An operator sets gas pressure by this knob, often with gloves on.

Datum: the lower face of the brass insert that it is moulded round, z = 0. The insert is 14 mm across and 5 mm high.
- A metal neck, 29.5 mm across, rises inside the knob until it touches the insert. It widens 28 mm below its top.
- A gauge stands 25.5 mm from the axis.
- A 13 mm lock nut sits on the insert and needs a box spanner.
- A cap closes the top at z = 9.5. Its two hooks, 5 mm wide and 1.1 mm thick with their outer faces at radius 13.5, catch with 0.5 mm barbs 7.7 mm below the joint. It must come off again with a screwdriver.
- Torque up to 1.5 N·m. Indoors, -40 to 70 °C.
- 3,000 a year.

The grip is 45 mm across, which clears the gauge by 3 mm in plan. At that size 1.5 N·m takes 67 N at the rim, and six lobes let a glove apply it. I mould it in ABS over the insert, with 1° of draft on its tall walls.

A skirt, 36 mm outside and 31 mm inside, hangs 24 mm below the insert and covers the neck. Draft narrows the bore, and about 0.3 mm a side is left where the neck comes closest.

A web 3 mm thick joins the grip to the insert. It lies 1.8 mm above the insert's lower face, so the neck stops on brass. Two windows in it take the cap's hooks, with 1 mm of room for them to bend inward.

On a smooth round insert, only the shrinkage of the ABS would resist turning. 1.5 N·m puts 214 N on that 14 mm surface, and the grip eases with creep and at 70 °C, so the knob could slip. I therefore ask the insert's designer for a diamond knurl of 0.8 mm pitch from z = 2.3 to 4.3, its crests within the 14 mm. The ABS fills it, and 214 N over that 2 mm band shears it at only 2.4 MPa. The brass stays plain above and below, where the mould closes on it. The program draws the knurl plain, as a 14 mm hole.

Solid lobes would sink as they cool, so each has a core 20 mm deep from the top. The cap hides these. A notch, 5 mm wide in one lobe's rim, takes the screwdriver.

The part in build123d (millimetres):

```python
"""Knob. z = 0 is the skirt's lower rim, 24 mm below the insert's lower face, which is the brief's datum."""

import math
from build123d import *

DRAFT = 1
TRAVEL = 5
BONNET_Z = 12
BONNET_H = 58
KNOB_Z, KNOB_H, KNOB_D, KNOB_SKIRT, KNOB_BORE = 51, 33.5, 45, 36, 31
LOBES = 6
LOBE_AT = 8.5
LOBE_RISE = 6
LOBE_TIP = 8.5
LOBE_ROOT = 13
LOBE_CORE, LOBE_CORE_L = (6.5, 3.2), 20
KNOB_INSERT_Z = BONNET_Z + BONNET_H + TRAVEL
KNOB_INSERT_D = 14
WEB_AT, WEB_T = KNOB_INSERT_Z - KNOB_Z + 1.8, 3
PRY_W, PRY_H, PRY_DEPTH = 5, 1, 1.5  # notch under the cap's rim
HOOK_AT = 13.5
HOOK_W = 5
HOOK_T = 1.1
BARB = 0.5
CUT = Mode.SUBTRACT


def half(section):
    """The half face between a section and the Z axis."""
    points = [(0, section[0][1]), *section, (0, section[-1][1])]
    return Face(Wire.make_polygon([(d / 2, 0, z) for d, z in points]))


def tapers(d, height):
    """The diameter d after that height of moulding draft."""
    return d + 2 * height * math.tan(math.radians(DRAFT))


def grip_outline():
    """The knob in plan, where it meets its cap."""
    reach = (KNOB_D - KNOB_SKIRT) / 2 + 1
    with BuildSketch() as grip:
        with PolarLocations(KNOB_SKIRT / 2 - 1, LOBES):
            Polygon((0, -LOBE_ROOT / 2), (reach, -LOBE_TIP / 2), (reach, LOBE_TIP / 2), (0, LOBE_ROOT / 2), align=None)
        Circle(KNOB_D / 2, mode=Mode.INTERSECT)
        Circle(tapers(KNOB_SKIRT, KNOB_H - LOBE_AT) / 2 + 0.2)
        fillet(grip.vertices().filter_by(lambda v: math.hypot(v.X, v.Y) < KNOB_SKIRT / 2 + 1), 4)
        fillet(grip.vertices().filter_by(lambda v: math.hypot(v.X, v.Y) > KNOB_D / 2 - 0.1), 1.2)
    return grip.face()


def pry_notch():
    """Beside one hook, in the lobe's rim."""
    with BuildPart() as room:
        with BuildSketch(Plane.XY.offset(KNOB_H)):
            with Locations((-KNOB_D / 2, 0)):
                Rectangle(2 * PRY_DEPTH, PRY_W)
        extrude(amount=-PRY_H, taper=5 * DRAFT)
    return room.part


grip, web_top = Pos(Z=KNOB_H) * grip_outline(), WEB_AT + WEB_T
with BuildPart() as knob:
    extrude(grip, LOBE_AT - KNOB_H, taper=DRAFT)
    revolve(half([(KNOB_SKIRT, LOBE_AT), (KNOB_D + 1, LOBE_AT + LOBE_RISE), (KNOB_D + 1, KNOB_H)]), Axis.Z, mode=Mode.INTERSECT)
    revolve(half([(tapers(KNOB_SKIRT, -LOBE_AT), 0), (KNOB_SKIRT, LOBE_AT)]), Axis.Z)
    fillet(knob.edges().sort_by(Axis.Z)[0], 1.8)
    revolve(half([(KNOB_BORE, 0), (tapers(KNOB_BORE, -WEB_AT), WEB_AT)]), Axis.Z, mode=CUT)
    revolve(half([(tapers(KNOB_BORE, web_top - KNOB_H), web_top), (KNOB_BORE, KNOB_H)]), Axis.Z, mode=CUT)
    fillet(knob.edges().filter_by_position(Axis.Z, WEB_AT, web_top).filter_by(GeomType.CIRCLE), 0.8)
    Hole(KNOB_INSERT_D / 2)  # over the crests of the insert's knurl, which the ABS fills; drawn plain
    with BuildSketch(Plane.XY.offset(KNOB_H)):
        with PolarLocations((KNOB_BORE + KNOB_D) / 4 - 0.2, LOBES):
            SlotOverall(*LOBE_CORE, rotation=90)
    extrude(amount=-LOBE_CORE_L, taper=DRAFT, mode=CUT)
    with BuildSketch(Plane.XY.offset(WEB_AT)):  # windows for the cap's hooks
        with PolarLocations(HOOK_AT, 2):
            Rectangle(HOOK_T + 2 * BARB, HOOK_W + 0.1, align=(Align.MAX, Align.CENTER))
    extrude(amount=WEB_T, mode=CUT)
    add(pry_notch(), mode=CUT)

result = knob.part
```
